Two ball bearings side by side carry the thrust of a small ball screw, and something has to hold their outer rings in the housing. That is this part.

The rings are 15 mm outside, with a flat face from about 12.1 mm outward. They stand 0.1 to 0.6 mm proud of the housing. The housing has four M2.5 threads on a 16 mm square about the bearing axis, and each screw is tightened to 0.25 N m. Inside the rings turn the inner ring, 8.9 mm across, and an 8.8 mm spacer. A 14 mm lock nut turns with them and begins 3.5 mm beyond the bearing's face. The housing's floor is 13.5 mm below the axis, and the face that your part lies against ends 16 mm to either side. Thrust from the load is 63 N. We build 900 a year.

A flat plate with five holes does this, so it is laser-cut from 3 mm S235 sheet, tumbled and blackened. Three millimetres is nearly all the room there is: 0.5 mm remains to the turning lock nut.

The middle hole is 10 mm. It clears the spacer by 0.6 mm all round and still covers the whole face of the outer ring. The outline is 24 mm square with 5 mm corners, which leaves more than 2 mm of steel round each 2.9 mm screw hole.

Each screw pulls about 0.25 / (0.2 × 0.0025) = 500 N, so the rings are held with 2 kN, far above the 63 N of thrust. The plate bends over the ring's edge and is weakest across its middle, where the hole leaves 24 − 10 = 14 mm of width. On each side of that line two screws pull 8 mm away from it, and the ring's edge pushes back at a mean of 2 × 7.5 / π = 4.77 mm. The stress there is 1000 × (8 − 4.77) / (14 × 3² / 6) = 154 MPa, about two thirds of the steel's 235.

CAD program (CadQuery, mm):

```python
"""Bearing retainer."""

import cadquery as cq

CLEAR = {2: 2.4, 2.5: 2.9, 3: 3.4, 4: 4.5}
SHOULDER_D = 10
RETAINER_W = 24
RETAINER_T = 3
RETAINER_R = 5
RETAINER_PITCH = 16

result = (
    cq.Workplane("XY")
    .rect(RETAINER_W, RETAINER_W)
    .extrude(RETAINER_T)
    .edges("|Z")
    .fillet(RETAINER_R)
    .faces(">Z")
    .workplane(origin=(0, 0, RETAINER_T))
    .hole(SHOULDER_D)
    .faces(">Z")
    .workplane(origin=(0, 0, RETAINER_T))
    .rarray(RETAINER_PITCH, RETAINER_PITCH, 2, 2)
    .hole(CLEAR[2.5])
)
```
